A manipulator's wrist knuckle swings on a 60 mm pin at the tip of the forearm, and this part houses the pin's two bronze bushes. Measured from the middle, the forearm's fork begins at 100 mm on each side. The bushes have 4.5 mm flanges that run against the fork with 0.5 mm of play a side, and bodies of 70 mm diameter, 40 mm long. Two 25 mm side plates of the knuckle, from 70 to 95 mm on each side, hold the hub in holes for a 110 mm body. The pin presses with about 70 kN, mostly along the forearm, while the joint rocks through 70 degrees; a casting held to one side adds a twist of 6.3 kNm about the forearm's length. Sand is everywhere, so it must take an M10x1 grease nipple. Yearly need: 12.

The fork's 100 mm, less flange and play, gives 95 mm a side, so the hub is 190 mm long. One continuous tube keeps both bush seats on one axis. I turn it from S355, weld it into the knuckle and hone it right through afterwards, since welding pulls the bore out of true.

The outside is 110 mm and the bore 70 mm, which leaves a 20 mm wall, enough for the welds and for the nipple's thread. Each bush carries 35 kN from the pin's load and, at right angles to it, 6.3 kNm / 150 mm = 42 kN from the twist. Together that is 55 kN on 60 × 40 mm, or 23 MPa, which suits slow rocking on greased bronze.

Between the bushes 110 mm of bore stays free round the pin. That room holds about 110 cm³ of grease. The threaded hole enters it at mid-length, so one nipple feeds both bushes from inside and pushes dirt outward. Edges are broken by 1 mm, so that the bushes start easily.

The part in CadQuery (millimetres):

```python
"""Knuckle hub."""

import cadquery as cq

END_PLAY = 0.5
NIPPLE_D = 10
BUSH_WALL = 5
BUSH_FLANGE = 4.5
THRUST = BUSH_FLANGE + END_PLAY
MAIN_PIN = 60
MAIN_HUB_D = 110
FOREARM_HALF = 100
KNUCKLE_HALF = FOREARM_HALF - THRUST


def sleeve(d, bore, z0, z1):
    """The section of a boss with broken edges."""
    return (
        cq.Workplane("XZ")
        .polyline([
            (bore / 2 + 1, z0),
            (d / 2 - 1, z0),
            (d / 2, z0 + 1),
            (d / 2, z1 - 1),
            (d / 2 - 1, z1),
            (bore / 2 + 1, z1),
            (bore / 2, z1 - 1),
            (bore / 2, z0 + 1),
        ])
        .close()
    )


d = MAIN_HUB_D
pin = MAIN_PIN
length = 2 * KNUCKLE_HALF

hub = sleeve(d, pin + 2 * BUSH_WALL, -length / 2, length / 2).revolve(360, (0, 0, 0), (0, 1, 0))
nipple_hole = cq.Workplane("YZ").circle(NIPPLE_D / 2).extrude(d)

result = hub.cut(nipple_hole)
```
